A painted steel rod, 6.35 thick, swings fore and aft through the floor of a leg drive, and patients' fingers can reach the opening from below. Design the piece that closes the gap beside the rod.

Datum: the crank's axis for X, forward positive; the rod's middle plane for Y. The steel floor already has a slot 10.5 wide. It starts at X = -59, where it opens into a larger well, and ends at 90. At floor height the rod's front edge comes no further than 64. M5 threads wait in the floor at (-45, 14), (-45, -14) and (104, 0), for screws with 15 mm washers. The floor is in two parts: the first thread is in the outer one, the other two are in the one that comes off with the drive's housing.

The floor is welded, so the rod may lie up to 2 mm off to either side. Any gap beside a moving part must be under 8 mm or over 25. 500 a year.

The slot must be tighter than a weldment can hold, so the guard is set to the rod and not to the floor. Its screw holes are slots, 9 by 6.5, which let it move 2 mm either way. A fitter centres it with two feelers, then tightens it.

One piece forms both lips, so setting it once sets both sides. Its slot is 7.85 wide, under the 8 mm limit, with 0.75 on each side of the rod. It ends at 90, which leaves 26 ahead of the rod's furthest place. At the well it flares by 2 mm a side.

I cut it by laser from 3 mm acetal sheet. If the rod ever brushes it, the plastic slides and spares the paint. With the floor's slot at 10.5, that holds only while the rod lies within 1.3 mm of the slot's middle: at the full 2 mm the steel is 0.08 from the rod and the plastic 0.75, so the rod scrapes steel first. I therefore ask the floor's designer for a slot 12.5 wide, 1 mm off each edge. The well's front end and its inner wall are flush with those edges, and the rod passes them too. The front end is to be trimmed by the same 1 mm. Of the wall, only the lower front corner is to be set back 1 mm, 20 long and 25 high, which is all that the rod passes. The rest must stay where it is: the drive's coupler runs 2.1 behind it, and with the links 2 mm off toward the wall, a wall moved by 1 mm would stand 0.9 in the coupler's way. These changes keep the steel 1.07 from the rod at the full 2 mm, so the plastic, at 0.75, meets it first. The guard is drawn for that floor; in one with the 10.5 slot it doesn't spare the paint at every place of the rod. The piece is 44 wide, so the washers lie fully on it when it is centred.

CAD program (build123d, mm):

```python
"""Rod guard. Both lips of the knee rod's slot, in one piece under the floors: it is centred on the rod with two feelers, and then screwed tight"""

from collections import namedtuple
from math import cos, radians, tan
from build123d import *

SKIN_T = 1.21
CLIP_T = 1.9
PLATE_T = 6.35
FINGER_ROOM, THIGH_SWING = 26, 30  # left beyond the furthest place of thigh and knee rod; the thigh's furthest angle forward
WELL_R = 131
ROD_PLAY = 0.75
SLOT_END = 90
ROD_GUARD_T, ROD_GUARD_FRONT, ROD_GUARD_HALF, ROD_GUARD_SLOT = 3, 116, 22, (9, 6.5)  # the slots for its screws take up the weldments' scatter
LEG_Y = 292  # middle plane of each leg
HIP = (-190, 955)
THIGH_D = 44.45
SHANK_W = 44.45
Bush = namedtuple("Bush", "bore d length flange_d flange_t")  # ISO 3547 flanged bushes, lined with PTFE, which run dry
LINK_BUSH = Bush(20, 23, 11.5, 30, 1.5)
LINK_PLAY = 0.25
NOSE_FACE = LEG_Y - SHANK_W / 2  # where the knee rod's sleeve stands on the inner knee plate
ROD_Y = NOSE_FACE + LINK_PLAY + LINK_BUSH.flange_t + PLATE_T / 2


def rounded(points, radius):
    """A polygon with rounded corners; a third number is that corner's own radius."""
    with BuildSketch() as outline:
        with BuildLine():
            Polyline([p[:2] for p in points], close=True)
        make_face()
        for point in points:
            if r := point[2] if len(point) > 2 else radius:
                fillet(outline.vertices().sort_by_distance((*point[:2], 0))[0], r)
    return outline.sketch


FLOOR_LOW = HIP[1] - WELL_R - SKIN_T
ROD_GUARD_SCREWS = [(-45, ROD_Y + 14), (-45, ROD_Y - 14), (104, ROD_Y)]  # the first is in the outer floor


def well_end_x(z):
    """The well's front end leans as the thigh does at its furthest, a finger's room ahead of it."""
    return HIP[0] + (THIGH_D / 2 + FINGER_ROOM) / cos(radians(THIGH_SWING)) + (HIP[1] - z) * tan(radians(THIGH_SWING))


WELL_FOOT = (well_end_x(FLOOR_LOW + CLIP_T), FLOOR_LOW + CLIP_T)

slot = PLATE_T + 2 * ROD_PLAY
with BuildPart() as guard:
    with BuildSketch():
        add(rounded([(WELL_FOOT[0], -ROD_GUARD_HALF), (ROD_GUARD_FRONT, -ROD_GUARD_HALF), (ROD_GUARD_FRONT, ROD_GUARD_HALF), (WELL_FOOT[0], ROD_GUARD_HALF)], 6))
        add(rounded([(WELL_FOOT[0], -slot / 2 - 2), (WELL_FOOT[0] + 4, -slot / 2), (SLOT_END, -slot / 2, 3), (SLOT_END, slot / 2, 3), (WELL_FOOT[0] + 4, slot / 2), (WELL_FOOT[0], slot / 2 + 2)], 0), mode=Mode.SUBTRACT)
        with Locations([(x, y - ROD_Y) for x, y in ROD_GUARD_SCREWS]):
            SlotOverall(*ROD_GUARD_SLOT, rotation=90, mode=Mode.SUBTRACT)
    extrude(amount=-ROD_GUARD_T)

result = guard.part
```
